- One side wall of a cart's tower, and part of its frame: it keeps the tower from racking fore and aft.
- Datum: outer face of the wall, x forward from the tower's centre, heights from the base plate's top.
- Stands between base plate and lid, 583 mm apart.
- Two posts stand 26 mm inside the face, at x = -50 and x = 32, 16 mm deep in x. A screw enters each post end, M6 below and M5 above; the posts are cut to leave 1.5 mm at each end.
- Neighbouring covers end at x = -62 and x = 59; a seam of 1 mm is wanted.
- A 6 mm spindle slides out through the wall at x = 20, height 557.5, in a rubber grommet made for a 10 mm hole in 1.5 mm sheet.
- Load: half of a 100 N push at the handle, 678 mm above the base plate.
- Visible; wiped damp. Yearly need: 20.

A wall that also braces the frame can be thin if its ends are held firmly. This one is a shallow tray of 1.52 mm aluminium 5052-H32, laser cut and folded on all four sides.

Top and bottom tabs reach 38 mm inward and are clamped under and over the posts by the screws that already hold them, so the wall needs no fasteners of its own. Their 6.6 mm holes pass both screw sizes. The push of 50 N spreads over 119 × 1.52 mm, about 0.3 MPa in shear. It also tips the tower: 50 N × 678 mm is 34 N m at the base plate. The posts, 82 mm apart, take that as about 410 N of pull and push; even if the 119 mm sheet took all of it, bending would reach only about 9 MPa.

Front and rear lips, 12 mm deep, stiffen the long edges and finish the seams; at 119 mm wide the wall leaves 1 mm to each cover. Lips and tabs stop 3 mm short of the corners, so the bends don't meet there. The spindle's 10 mm hole is cut to suit the grommet.

The model, in FreeCAD:

```python
"""Far side panel, with a hole that lets the lock's spindle out.

Drawn upside down: the origin lies on the outer face at mid-height, 291.5 mm above the base plate; z points down in the tower, and y inward.
"""

import math

import FreeCAD as App
import Part
from FreeCAD import Vector

CLEARANCE = {3: 3.4, 4: 4.5, 5: 5.5, 6: 6.6, 8: 9.0}  # ISO 273 medium
SKIN_T = 1.52
BASE_T = 9.53
SKIN_R = 1.52
WALL_H = 583
SIDE_Y = 203
POST_Y = 177
REAR_POST_X = -50
FRONT_POST_X = 32
SIDE_X, SIDE_LIP, SIDE_TAB = (-61, 58), 12, 38
TRUNNION_AT = (20, 567)
GROMMET = (10, 7, 14, 2)  # hole, bore, flange, flange thickness; round the lock's spindle
X, Y, Z = Vector(1, 0, 0), Vector(0, 1, 0), Vector(0, 0, 1)
SIDES = (-1, 1)  # upper and lower tab, as the wall stands


def folded(start, end, flange, thickness, radius):
    """Section of bent sheet: its outer face runs along x from start to end, and both flanges rise along y."""
    bend = radius + thickness
    left, right = start + bend, end - bend  # centres of the bends

    def line(x1, y1, x2, y2):
        return Part.makeLine(Vector(x1, y1, 0), Vector(x2, y2, 0))

    def corner(x, r, side):
        """Quarter circle below the centre of a bend, on its left (-1) or right (1)."""
        k = r * math.sqrt(0.5)
        return Part.Arc(
            Vector(x + side * r, bend, 0),
            Vector(x + side * k, bend - k, 0),
            Vector(x, bend - r, 0),
        ).toShape()

    return Part.Face(Part.Wire([
        line(start, flange, start, bend),
        corner(left, bend, -1),
        line(left, 0, right, 0),
        corner(right, bend, 1),
        line(end, bend, end, flange),
        line(end, flange, end - thickness, flange),
        line(end - thickness, flange, end - thickness, bend),
        corner(right, radius, 1),
        line(right, thickness, left, thickness),
        corner(left, radius, -1),
        line(start + thickness, bend, start + thickness, flange),
        line(start + thickness, flange, start, flange),
    ]))


bend, high = SKIN_R + SKIN_T, WALL_H / 2

lips = folded(SIDE_X[0], SIDE_X[1], SIDE_LIP, SKIN_T, SKIN_R)
lips = lips.translated(Z * (bend - high)).extrude(Z * (2 * (high - bend)))

tabs = folded(-high, high, SIDE_TAB, SKIN_T, SKIN_R).rotated(Vector(0, 0, 0), Y, 90)
tabs = tabs.translated(X * (SIDE_X[0] + bend)).extrude(X * (SIDE_X[1] - SIDE_X[0] - 2 * bend))

part = lips.fuse(tabs).removeSplitter()

holes = [
    Part.makeCylinder(CLEARANCE[6] / 2, SKIN_T, Vector(x, SIDE_Y - POST_Y, s * high), Z * -s)
    for x in (REAR_POST_X, FRONT_POST_X)
    for s in SIDES
]
spindle_at = Vector(TRUNNION_AT[0], 0, BASE_T + WALL_H / 2 - TRUNNION_AT[1])
holes.append(Part.makeCylinder(GROMMET[0] / 2, SKIN_T, spindle_at, Y))

result = part.cut(holes)
Part.show(result)
```
